A small laboratory accessory is lifted out of a dark compartment by a grip on top of its stem. You are designing that grip.

Take the stem's top rim as z 0. The rim is 19 mm across, with its outer edge rounded by 0.7 mm. In its middle is a hexagon socket, 6.7 mm across flats and 7.4 mm deep, with a 2.2 mm floor. A 2.9 x 9.5 mm thread-forming screw comes up through that floor from inside. Below the rim, 18.8 mm of stem is free for fingers.

The user pulls straight up, normally with under 20 N; the worst case is 100 N. The grip must not turn on the stem, and it should be found at a glance. It is used indoors and wiped with 70% ethanol. We need 5,000 a year.

Fingers need an edge to pull on, so the cap is 32 mm across and overhangs the stem by about 6.5 mm all round. It is 4 mm thick with a fully rounded edge.

A hexagon spigot, 6.4 mm across flats, fills the socket with 0.15 mm a side and stops it turning. The screw has about 5 mm of full thread in it, so 100 N shears the plastic at only about 2.2 MPa. The plate round the spigot is worse off: 2.3 mm thick at the dished centre, it sees an estimated 30 MPa or so. ABS bears that, but I want it pulled on a test rig.

The underside is cored out to leave a 2.6 mm wall, and a ring 18 mm across bears on the stem's rim. I mould it in light blue ABS, parted at the widest line, so the colour needs no paint.

The part in build123d (millimetres):

```python
"""Knob cap. Here z 0 is the underside of its edge; the stem's rim is at z 0.8."""

import math
from build123d import *

RIB = 1.3
SHOW_DRAFT = 3
FINE_DRAFT = 0.5
EDGE_R = 0.7
CAP_D = 32
CAP_H = 4
CAP_DISH = 0.3
CAP_WALL, CAP_GAP, CAP_RING_R = 2.6, 0.6, 9
SPIGOT_AF = 6.4
SPIGOT_H = 8
PILOT_D = 2.3
ON_BASE = (Align.CENTER, Align.CENTER, Align.MIN)


def lean(height, angle):
    """How far a drafted face moves sideways over that height."""
    return height * math.tan(math.radians(angle))


def level(z):
    return Plane.XY.offset(z)


def turned(*corners):
    """A solid of revolution through (radius, height) or (radius, height, fillet) corners."""
    with BuildPart() as body:
        with BuildSketch(Plane.XZ) as half:
            Polygon(*[corner[:2] for corner in corners], align=None)
            for r, z, *radius in corners:
                if radius:
                    fillet(half.vertices().sort_by_distance((r, z, 0))[0], radius[0])
        revolve(axis=Axis.Z)
    return body.part


def cap_outside():
    """The dished, round-edged disc, before it is hollowed."""
    edge = (CAP_D - CAP_H) / 2
    with BuildPart() as body:
        with BuildSketch(Plane.XZ):
            with BuildLine():
                Polyline((0, CAP_H - CAP_DISH), (0, 0), (edge, 0))
                ThreePointArc((edge, 0), (CAP_D / 2, CAP_H / 2), (edge, CAP_H))
                TangentArc((0, CAP_H - CAP_DISH), (edge, CAP_H), tangent=(1, 0))
            make_face()
        revolve(axis=Axis.Z)
    return body.part


ceiling = CAP_H - CAP_WALL
with BuildPart() as cap:
    add(cap_outside())
    # Hollow underside, a ring that bears on the stem's rim, and the hexagon spigot
    hollow_r = CAP_D / 2 - CAP_WALL
    add(turned((0, 0), (hollow_r, 0), (hollow_r - lean(ceiling, SHOW_DRAFT), ceiling, EDGE_R), (0, ceiling)),
        mode=Mode.SUBTRACT)
    with BuildSketch(level(ceiling)):
        Circle(CAP_RING_R)
        Circle(CAP_RING_R - RIB, mode=Mode.SUBTRACT)
    extrude(amount=-CAP_GAP)
    with BuildSketch(level(ceiling)):
        RegularPolygon(SPIGOT_AF / 2, 6, major_radius=False)
    extrude(amount=-SPIGOT_H, taper=FINE_DRAFT)
    with Locations(level(ceiling - SPIGOT_H)):
        Cylinder(PILOT_D / 2, SPIGOT_H, align=ON_BASE, mode=Mode.SUBTRACT)

result = cap.part
```
